Wanted: the lid over the motor end of a tiny clear gearmotor, 40,000 a year. Measured from the middle of the 23 × 12.4 mm case and down from the seam, the motor stands 5.95 mm toward one end, 10 mm across and 8 mm over its flats; its back lies 2.7 mm down, with a 3 mm bearing boss to 3.2 and two solder tags, 2.8 mm either side of its axis, to 4.0 mm. Aligning ribs of the case, 10.3 mm across, reach 1 mm into the lid. Two wires, 1.2 mm thick, leave at the other end and may be tugged by pupils, the motor must not back out of its press fit, and four 1 mm screws on a 20 × 9.5 mm grid, with heads 1.8 × 0.5 mm, bear 4.7 mm down and hold the case together. The motor can reach 100 °C.

A shallow tray does this, 5.2 mm deep with a 1 mm floor, sunk under the solder tags to leave them 0.5 mm. It is moulded in clear polycarbonate, which bears the motor's heat and matches a clear case. Its 1 mm walls close round the aligning ribs with about 0.05 mm to spare on each side.

Two small pads rise from the floor to 0.2 mm behind the motor. They stand on either side of its bearing boss, square to the line of the tags, so they stop the motor without touching either. But over a flat floor the tags, too, would have only 0.2 mm under them, and would land together with the motor. So the floor is sunk 0.3 mm over 3 × 2 mm under each tag. The tags then still have 0.3 mm under them when the motor rests on its pads, and the floor there is 0.7 mm thick.

The wires leave through a notch in the rim, side by side. It is 1.0 mm deep for wires of 1.2 mm, so closing the case pinches the insulation. That alone does not save the solder: soft insulation, squeezed by a sixth over the 1 mm wall, presses with some 2 N (10 MPa × 1/6 × 1.2 mm²), which at a friction of 0.5 on two faces holds about 2 N a wire, and a pupil easily pulls 10 N. So the two wires are knotted together just inside the notch, with a little slack toward the solder, before the case is closed. The knot, some 5 mm thick, cannot pass the notch; it stands higher than the 4.2 mm inside the lid, but the case above is hollow there. A saddle on the core forms the notch, so the mould needs no slide.

At the corners the outside is cut back 0.5 mm, which sinks the screw heads flush. Solid corners round the 1.1 mm screw holes carry the clamping force to the seam.

The part in CadQuery (millimetres):

```python
"""Bottom cover, floor down: z = 0 is its outside face, and the seam lies at z = 5.2.

x = y = 0 is the gearmotor's output axis; the middle of the case lies at x = 5.4, and +x points to the motor.
"""

import math
import cadquery as cq

OUTPUT_OFF = 5.4  # output axis from the middle of the case
CASE_L, CASE_W, CASE_R = 23, 12.4, 1.2
WALL, DRAFT = 1, 0.5
SEAM_Z = 5.2
EAR_Z = 15.5
EDGE_R = 0.4
INSIDE_R = 0.3
FLOOR = 1  # of this cover, and of the case in front of the motor
LEAD_IN = 0.3
CASE_SCREW_GRID = (20, 9.5)
CASE_SCREW_CLEAR = 1.1
CASE_BOSS_D, HEAD_RECESS_D, HEAD_RECESS_H = 3.15, 2.2, 0.5
WIRE_D, WIRE_GAP, NOTCH_DRAFT = 1.2, 0.1, 5
WIRE_PINCH = 0.2  # the notch grips the insulation, against light pulls only; a knot in the wires, just inside, takes the rest
MOTOR_D = 10
MOTOR_FLATS = 8
MOTOR_L = 12
TAG_Y = 2.8  # the motor's solder tags, from its axis
TAG_RECESS = (3, 2, 0.3)  # in the floor under each tag: along the case, across, deep
MOTOR_END_PLAY = 0.2  # behind the motor
MIDDLE_X, FIRST_CENTRES = 5.85, 5.5  # from the output axis to a gear pin in the case, and on to the motor's axis
MOTOR_X = MIDDLE_X + FIRST_CENTRES
MOTOR_Z = EAR_Z - FLOOR  # the motor's front face
END_X = OUTPUT_OFF - CASE_L / 2  # the case's end beside the output
CASE_SCREWS = [(OUTPUT_OFF + i * CASE_SCREW_GRID[0] / 2, j * CASE_SCREW_GRID[1] / 2) for i in (-1, 1) for j in (-1, 1)]
NOTCH_H = WIRE_D - WIRE_PINCH


def tan(degrees):
    return math.tan(math.radians(degrees))


def case_outline(z):
    inset = (SEAM_Z - z) * tan(DRAFT)
    outline = cq.Sketch().rect(CASE_L - 2 * inset, CASE_W - 2 * inset).vertices().fillet(CASE_R - inset)
    return outline.moved(cq.Location((OUTPUT_OFF, 0, z)))


def room_outline(z):
    """The inside at height z: it passes the two screw bosses beside the output, and follows the motor's round sides and its outer flat."""
    inset = (SEAM_Z - z) * tan(DRAFT)
    back, side = END_X + WALL + inset, CASE_W / 2 - WALL - inset
    # the motor's end
    end = MOTOR_X + MOTOR_FLATS / 2 + (CASE_W - MOTOR_D) / 2 - WALL - inset
    corner = math.sqrt(side ** 2 - (end - MOTOR_X) ** 2)
    arc_x, arc_y = MOTOR_X + side * math.cos(math.radians(60)), side * math.sin(math.radians(60))
    # the screw bosses
    boss_x, boss_y = CASE_SCREWS[1]
    boss_r = CASE_BOSS_D / 2 + inset
    side_x = boss_x + math.sqrt(boss_r ** 2 - (side - boss_y) ** 2)
    back_y = boss_y - math.sqrt(boss_r ** 2 - (back - boss_x) ** 2)
    mid_x, mid_y = boss_x + boss_r * math.sqrt(0.5), boss_y - boss_r * math.sqrt(0.5)
    return (
        cq.Workplane("XY", origin=(0, 0, z))
        .moveTo(MOTOR_X, -side)
        .threePointArc((arc_x, -arc_y), (end, -corner))
        .lineTo(end, corner)
        .threePointArc((arc_x, arc_y), (MOTOR_X, side))
        .lineTo(side_x, side)
        .threePointArc((mid_x, mid_y), (back, back_y))
        .lineTo(back, -back_y)
        .threePointArc((mid_x, -mid_y), (side_x, -side))
        .close()
        .val()
    )


def wire_notch():
    """The two wires leave side by side, under the seam."""
    half = WIRE_D + WIRE_GAP
    top = half + NOTCH_H * tan(NOTCH_DRAFT)
    return (
        cq.Workplane("YZ", origin=(END_X, 0, 0))
        .polyline([(top, SEAM_Z), (half, SEAM_Z - NOTCH_H), (-half, SEAM_Z - NOTCH_H), (-top, SEAM_Z)])
        .close()
        .extrude(1.5 * WALL, both=True)
        .edges("|X")
        .edges("<Z")
        .fillet(LEAD_IN)
    )


cover = (
    cq.Workplane("XY")
    .placeSketch(case_outline(0), case_outline(SEAM_Z))
    .loft(ruled=True)
    .faces("<Z")
    .edges()
    .fillet(EDGE_R)
)

room = (
    cq.Workplane(obj=cq.Solid.makeLoft([room_outline(FLOOR), room_outline(SEAM_Z)], True))
    .faces("<Z")
    .edges()
    .fillet(INSIDE_R)
)
cover = cover.cut(room)

# two pads keep the motor from backing out of its press fit
pad_x = (MOTOR_FLATS - WALL) / 2
pads = (
    cq.Workplane("XY", origin=(MOTOR_X, 0, FLOOR))
    .pushPoints([(-pad_x, 0), (pad_x, 0)])
    .rect(2 * WALL, WALL)
    .extrude(MOTOR_Z - MOTOR_L - MOTOR_END_PLAY - FLOOR)
)
cover = cover.union(pads)

# the floor is sunk under the solder tags, so that the pads alone stop the motor
tag_recesses = (
    cq.Workplane("XY", origin=(MOTOR_X, 0, FLOOR))
    .pushPoints([(0, -TAG_Y), (0, TAG_Y)])
    .rect(*TAG_RECESS[:2])
    .extrude(-TAG_RECESS[2])
)
cover = cover.cut(tag_recesses).cut(wire_notch())

head_recesses = (
    cq.Workplane("XY", origin=(OUTPUT_OFF, 0, 0))
    .rarray(CASE_SCREW_GRID[0] + HEAD_RECESS_D, CASE_SCREW_GRID[1] + HEAD_RECESS_D, 2, 2)
    .rect(2 * HEAD_RECESS_D, 2 * HEAD_RECESS_D)
    .extrude(HEAD_RECESS_H)
    .edges("|Z")
    .fillet(HEAD_RECESS_D / 2)
)
screw_holes = cq.Workplane("XY").pushPoints(CASE_SCREWS).circle(CASE_SCREW_CLEAR / 2).extrude(SEAM_Z)
cover = cover.cut(head_recesses).cut(screw_holes)

result = cover
```
